Spray rises toward the ball screw and rails of a router's head, and a plate below must stop it. The same plate ends the slide's downward travel, with two rubber buffers on M6 studs. It hangs from the lower edge of a 25 mm thick carriage plate, where M8 screws can enter along the centreline. The buffers stand 67.5 mm ahead of that line, 80 mm to each side of the middle. The slide passes 88.5 mm ahead of the line. Cheeks 250 mm apart flank it. If the drive runs into the buffers, they press down with 8.5 kN together. 120 a year.

The spray asks for area, but the crash load sets the thickness. Pushed down at the buffers, the plate tries to peel off the carriage, pivoting on the carriage's rear edge 12.5 mm behind the screws.

I use five M8 screws, 18 mm apart. Together they hold 8500·80/12.5 = 54 kN, about 11 kN each on average. The plate is 10 mm 6061-T6. At the screw line, less five 9 mm holes, 8500·67.5 N mm on 204·10²/6 mm³ gives about 170 MPa if the whole width works. But the screws span only 72 mm and the buffers stand outside them, so a full-thrust crash will probably bend the plate; that is to be tested.

Its outline is 249 x 95 mm: half a millimetre free at each cheek, flush with the carriage's rear face, and 6 mm clear of the passing slide. The buffers screw into threads in the plate itself. Laser cutting, drilling, tapping and anodising finish it.

The model, in CadQuery:

```python
"""Splash shield. Y counts rearward from the front of the machine's bed, so the screw line lies at y = 1170.5; the plate's top face is z = 0."""

import cadquery as cq

BOTH = (1, -1)  # right, then left
CLEAR = {3: 3.4, 4: 4.5, 5: 5.5, 6: 6.6, 8: 9, 10: 11, 12: 13.5}  # ISO 273, medium
GUIDE = {25: dict(width=23, high=22, screw=6, pitch=60, sink=9, stack=36, block=(84, 70), lift=5.5, holes=(45, 57), bolt=8),
         30: dict(width=28, high=26, screw=8, pitch=80, sink=12, stack=42, block=(98, 90), lift=6, holes=(52, 72), bolt=10)}
G25 = GUIDE[25]
BEAM_FRONT = 1230
X_RAIL_PAD = (40, 11, 18)
CARRIAGE_HALF = 125
CARRIAGE_T = 25
CARRIAGE_BACK = BEAM_FRONT - X_RAIL_PAD[1] - G25["stack"]
CARRIAGE_FRONT = CARRIAGE_BACK - CARRIAGE_T
CARRIAGE_MID = CARRIAGE_BACK - CARRIAGE_T / 2
BLOCK_X = 80
Z_GROOVE = (25, 2)
Z_SEAT = CARRIAGE_FRONT + Z_GROOVE[1]
SHIELD_T = 10
FLANK_FRONT = 1088
RISER = (78, 42)
SLIDE_BACK = Z_SEAT - G25["stack"] - RISER[1]


def row(count, pitch, middle=0):
    return [middle + (k - (count - 1) / 2) * pitch for k in range(count)]


SHIELD_BOLTS = row(5, 18)

BUFFER_SPOTS = [(side * BLOCK_X, SLIDE_BACK + RISER[1] / 2) for side in BOTH]

result = (
    cq.Workplane("XY", origin=(0, FLANK_FRONT, -SHIELD_T))
    .box(2 * CARRIAGE_HALF - 1, CARRIAGE_BACK - FLANK_FRONT, SHIELD_T, centered=(True, False, False))
    .edges("|Z")
    .fillet(3)
    .faces(">Z")
    .workplane(origin=(0, 0, 0))
    .pushPoints(BUFFER_SPOTS)
    .hole(6)
    .pushPoints([(x, CARRIAGE_MID) for x in SHIELD_BOLTS])
    .hole(CLEAR[8])
)
```
